Until a motor is cabled, its network socket has to be kept free of dust and splashes, by something a fitter pulls off with two fingers and can put back. The socket is a nose 25 mm square with a 20.2 mm square well. The jack's mouth lies 2 mm below the nose's rim; it is 11.9 mm wide and 6.9 mm high, and its centre is 2.8 mm below the centre of the well. A soft silicone sleeve, 10 mm long when free, fills the well round the jack from its floor up to the level of the jack's mouth and must not be pushed. It has 2010 mm³ of rubber for a room of 1750 mm³. Beyond the rim up to 8 mm is free. 20,000 are made a year.

A soft TPE moulding can seal on its own squeeze, so the cap needs no catch. It has two grips. A shallow rim, 20.6 mm square, presses 0.2 mm a side into the well. It is 1.8 mm deep and so stops 0.2 mm short of the jack's mouth. That alone does not clear a sleeve 10 mm long: rubber keeps its volume, and the 260 mm³ too much, over a ring of 182 mm², swells up to 1.4 mm past the mouth, where the rim would push it by up to 1.2 mm. So the sleeve's designer is asked to shorten it by 1.5 mm, to 8.5 mm. That leaves about 1700 mm³ of rubber; squeezed, it ends about 0.3 mm behind the mouth, and so 0.5 mm short of the rim. The cap is drawn for this shorter sleeve and should not be fitted over the longer one. A hollow stub, 12.3 x 7.3 mm, goes 6 mm into the jack and holds the cap on, with a squeeze that its draft brings down from 0.17 mm a side at the mouth to 0.06 mm at its end; being off-centre by 2.8 mm, it also shows which way up the cap goes.

Both are hollow with thin walls, which lets them give and keeps the moulding free of sink marks. The flap over them is 29 mm square and 2.5 mm thick, so it stands 2 mm past the nose on every side for a fingertip. Everything is drafted from the flap's face, where the mould parts.

The part in CadQuery (millimetres):

```python
"""Socket cap. Drawn with the face that lies on the socket's rim on z = 0."""

import math
import cadquery as cq

DRAFT = math.tan(math.radians(1))
CORE_DRAFT = math.tan(math.radians(2))
BOARD_T = 1.6
SOCKET_Z = 23
SOCKET_BORE = 20
CARD_Z = 13.6
CARD_TOP = CARD_Z + BOARD_T
JACK_MOUTH = (11.9, 6.9)
JACK_MOUTH_Z = 5
FLAP_W, FLAP_T, FLAP_PLUG, FLAP_STUB, FLAP_WALL = 29, 2.5, 1.8, 8, 1.5


def oblong(w, h, r, z, by=0):
    """A rounded rectangle at height z, moved inward."""
    sketch = cq.Sketch().rect(w - 2 * by, h - 2 * by).vertices().fillet(r - by)
    return sketch.moved(cq.Location(cq.Vector(0, 0, z)))


def drafted(w, h, r, wide_at, narrow_at, slope=DRAFT, y=0):
    """A prism that has this outline at one level and narrows toward another."""
    by = slope * abs(narrow_at - wide_at)
    return (
        cq.Workplane("XY", origin=(0, y, 0))
        .placeSketch(oblong(w, h, r, wide_at), oblong(w, h, r, narrow_at, by))
        .loft(ruled=True)
    )


rim = (SOCKET_BORE + 0.6, SOCKET_BORE + 0.6, 3.2)
stub = (JACK_MOUTH[0] + 0.4, JACK_MOUTH[1] + 0.4, 0.8 + FLAP_WALL)
stub_y = CARD_TOP + JACK_MOUTH_Z - SOCKET_Z
wall = FLAP_WALL - 0.2

cap = drafted(FLAP_W, FLAP_W, 5, 0, FLAP_T, CORE_DRAFT)
for (w, h, r), y, length in ((rim, 0, FLAP_PLUG), (stub, stub_y, FLAP_STUB)):  # a rim in the well and a stub in the jack
    cap = cap.union(drafted(w, h, r, 0, -length, y=y))
    cap = cap.cut(drafted(w - 2 * wall, h - 2 * wall, r - wall, -length, 0, CORE_DRAFT, y))

result = cap
```
